Design the nut that clamps the front bearings' inner rings on a router spindle's shaft and, with the cap round it, keeps dust out.

Distances run from the bearing's face towards the tool:
- Inner ring: 40 mm bore, flat from 42 to 49 mm diameter. The outer ring and seal beside it stand still.
- Shaft: ground journal of 40.006 mm up to 6 mm, relief to 9 mm, then M40 x 1.5 right-hand to 23.5 mm, with 0.08 mm of thread play. Spanner flats start at 27 mm and stay free.
- Stationary cap: bore 62 mm up to 11.5 mm, then 50.5 mm up to 23 mm.
- 24,000 rpm; no rubbing; the nut must run true.
- Axial cutting force 300 N either way.
- It is tightened by hand spanner with the cap off.
- 2,000 a year.

A thread with 0.08 mm of play cannot centre a nut at 24,000 rpm. So the first 6 mm of the bore are ground to 40.02 mm and sit on the journal with 0.014 mm of play; the thread only pulls. Threadlocker on it keeps the nut from working loose. The pressing face, 48 mm across, is ground too and touches only the inner ring.

The dust path is a labyrinth. A 61 mm collar turns in the cap's 62 mm bore, 0.5 mm a side, and a 50 mm sleeve in the 50.5 mm one, 0.25 mm a side. The collar starts 1.5 mm from the bearing to clear its outer ring and seal, and ends 0.5 mm short of the cap's step. Four radial holes of 5 mm in the collar take a hook spanner and, evenly spaced, keep the balance. At 26 mm long the nut leaves the flats free. It is turned from steel C45 and nickel plated. The 40.02 mm bore and the pressing face are ground after plating: 0.01 mm of nickel on the bore's wall would take 0.02 mm off its diameter, more than the play.

CAD program (build123d, mm):

```python
"""Front lock nut. z = 0 is the bearing's face; the tool lies towards -z."""

from build123d import *

ER_THREAD = 40
NUT_RELIEF_D = 40.5
FRONT_BORE = 40
FRONT_SHOULDER = 48
FRONT_ABUTMENT = 62
SEAL_GAP = 0.5
LOCK_D, LOCK_L = 50, 26
LOCK_COLLAR_FROM, LOCK_COLLAR_TO, LOCK_HOLE, LOCK_HOLE_DEEP, LOCK_HOLE_Z = 1.5, 11, 5, 5, 7  # labyrinth collar
LOCK_PILOT_D, LOCK_PILOT_L, LOCK_RELIEF_W = FRONT_BORE + 0.02, 6, 3  # its ground bore centres it on the journal


def contours(outside, inside):
    """The two contours of a turned piece, from corners (diameter, z) or (diameter, z, chamfer) with z rising."""
    def chamfered(chain):
        points = []
        for before, corner, after in zip(chain, chain[1:], chain[2:]):
            here = Vector(corner[0] / 2, corner[1])
            ways = [(Vector(p[0] / 2, p[1]) - here).normalized() for p in (before, after)]
            points += [(2 * p.X, p.Y) for p in (here + way * corner[2] for way in ways)] if len(corner) > 2 else [corner]
        return points
    return chamfered([inside[0], *outside, inside[-1]]), chamfered([outside[0], *inside, outside[-1]])


def revolved(outside, inside):
    with BuildPart() as piece:
        with BuildSketch(Plane.XZ):
            Polygon(*[(d / 2, z) for d, z in (*outside, *inside[::-1])], align=None)
        revolve(axis=Axis.Z)
    return piece.part


def drilled(d, depth):
    return revolved([(0, -depth - 0.3 * d), (d, -depth), (d, 0)], [(0, 0)])


LOCK_THREAD_TO = -LOCK_PILOT_L - LOCK_RELIEF_W
FRONT_LOCK_NUT = contours(  # M40 x 1.5
    [(LOCK_D, -LOCK_L, 0.5), (LOCK_D, -LOCK_COLLAR_TO), (FRONT_ABUTMENT - 2 * SEAL_GAP, -LOCK_COLLAR_TO, 0.3), (FRONT_ABUTMENT - 2 * SEAL_GAP, -LOCK_COLLAR_FROM, 0.3),
     (FRONT_SHOULDER, -LOCK_COLLAR_FROM), (FRONT_SHOULDER, 0)],
    [(ER_THREAD, -LOCK_L, 0.3), (ER_THREAD, LOCK_THREAD_TO), (NUT_RELIEF_D, LOCK_THREAD_TO), (NUT_RELIEF_D, -LOCK_PILOT_L), (LOCK_PILOT_D, -LOCK_PILOT_L), (LOCK_PILOT_D, 0, 0.3)])

with BuildPart() as nut:
    add(revolved(*FRONT_LOCK_NUT))
    with Locations((0, 0, -LOCK_HOLE_Z)):  # for a hook spanner
        with PolarLocations(FRONT_ABUTMENT / 2 - SEAL_GAP, 4):
            add(drilled(LOCK_HOLE, LOCK_HOLE_DEEP), rotation=(0, 90, 0), mode=Mode.SUBTRACT)

result = nut.part
```
